- Holds a water tube and two sensor leads against the underside of a sheet-metal hood, above a spinning brush.
- The tube is 8 mm in diameter. The leads are 4 mm each and lie one above the other beside it.
- The hood is 1.5 mm sheet, reached by screwdriver from outside only.
- The bristles sweep past 13 mm below the sheet. Nothing may hang into them.
- Load: only the weight of the lines and the tug of the spray, but a loose line would be wound up by the brush.
- Constantly wet.
- 900 a year.

Side by side, the tube and the stacked leads make a bundle 12 wide and 8 high. A groove of 12.8 by 8.8 takes it with 0.4 each side and doesn't crush the tube. The hood itself closes the groove.

Below the groove 3.2 mm of metal are left, which makes the block 12 high and keeps it 1 mm clear of the bristles. A cable tie and its base would be cheaper, but its tail could reach the brush.

Two M4 threads, 22 apart, go straight into the block, so it is screwed on from outside with no nut to hold. They need the 32 mm of width: 2.6 mm of wall remain toward the groove and 3 outside.

I saw it 10 mm long from 6061 flat bar, mill the groove and tap it. Tumbling takes off the edges that would chafe the leads.

The model, in CadQuery:

```python
"""Saddle."""

import cadquery as cq

SADDLE = (32, 10, 12)
SADDLE_GROOVE = (12.8, 8.8)
SADDLE_SCREWS = (-11, 11)

w, length, h = SADDLE
result = (
    cq.Workplane("XY")
    .rect(w, length)
    .extrude(-h)
    .faces(">Z")
    .workplane(origin=(0, 0, 0))
    .rect(SADDLE_GROOVE[0], length)
    .cutBlind(-SADDLE_GROOVE[1])
    .pushPoints([(x, 0) for x in SADDLE_SCREWS])
    .circle(4 / 2)
    .cutBlind(-h)
)
```
